- Guides the lower end of a telescopic handrail post, and ends its upward travel.
- Datum: lower end of the inner post, a stainless tube of 35 mm outside diameter. It has a 10 mm cross hole 20 mm up, for a pin 40 mm long.
- It slides inside a steel tube with a 42 mm bore, and turns there by up to 90 degrees.
- Travel must end when the datum is 118 mm below the lock head. The head's underside is a flat ring round the inner post.
- Leaning on the rail can press the post's foot sideways against the tube with about 1,000 N.
- Adjusted by hand, without grease.
- Four posts a machine, 240 a year.

Steel on steel would scrape and rattle here, so the guide is a plain sleeve in acetal, which slides dry. For 240 a year I turn it from bar; a mould wouldn't pay.

The bore is 35.1 mm, a close fit on the post. The outside is 41.4 mm, which leaves 0.3 mm all round in the tube. That is enough to slide freely and little enough to keep the rail from wobbling.

Its length of 118 mm makes it the stop as well: the upper end meets the lock head just where travel has to end. The contact is a ring about 2 mm wide. If 1,000 N press on the lowest 40 mm, the pressure is 1,000 / (40 × 41.4) = 0.6 MPa, which is light for acetal.

A 10 mm cross hole, 20 mm from the lower end, takes the pin. At 40 mm long, the pin stays inside the sleeve's 41.4 mm and can't scratch the tube.

The model, in FreeCAD:

```python
"""Post guide."""

import FreeCAD as App
import Part
from FreeCAD import Vector

Y = Vector(0, 1, 0)
LEAD_IN = 0.5
DECK = 350
POST_H = 545
LOCK_HEAD = (60, 70)
LOCK_SOCKET = 28
INNER_POST = (35, 5)
INNER_POST_L = 520
INNER_POST_TOP = 1217
RAIL_TRAVEL = (DECK + POST_H + LOCK_HEAD[1] - LOCK_SOCKET - INNER_POST_TOP, 80)
POST_GUIDE, POST_GUIDE_PIN = (INNER_POST[0] + 0.1, 41.4, INNER_POST_L + DECK + POST_H - INNER_POST_TOP - RAIL_TRAVEL[1]), 20  # it ends the travel under the lock head

bore, outside, length = POST_GUIDE
p = Part.makeCylinder(outside / 2, length).cut(Part.makeCylinder(bore / 2, length))
p = p.makeChamfer(LEAD_IN, [e for e in p.Edges if isinstance(e.Curve, Part.Circle)])
p = p.cut(Part.makeCylinder(10 / 2, 2 * outside, Vector(0, -outside, POST_GUIDE_PIN), Y))

result = p
Part.show(result)
```
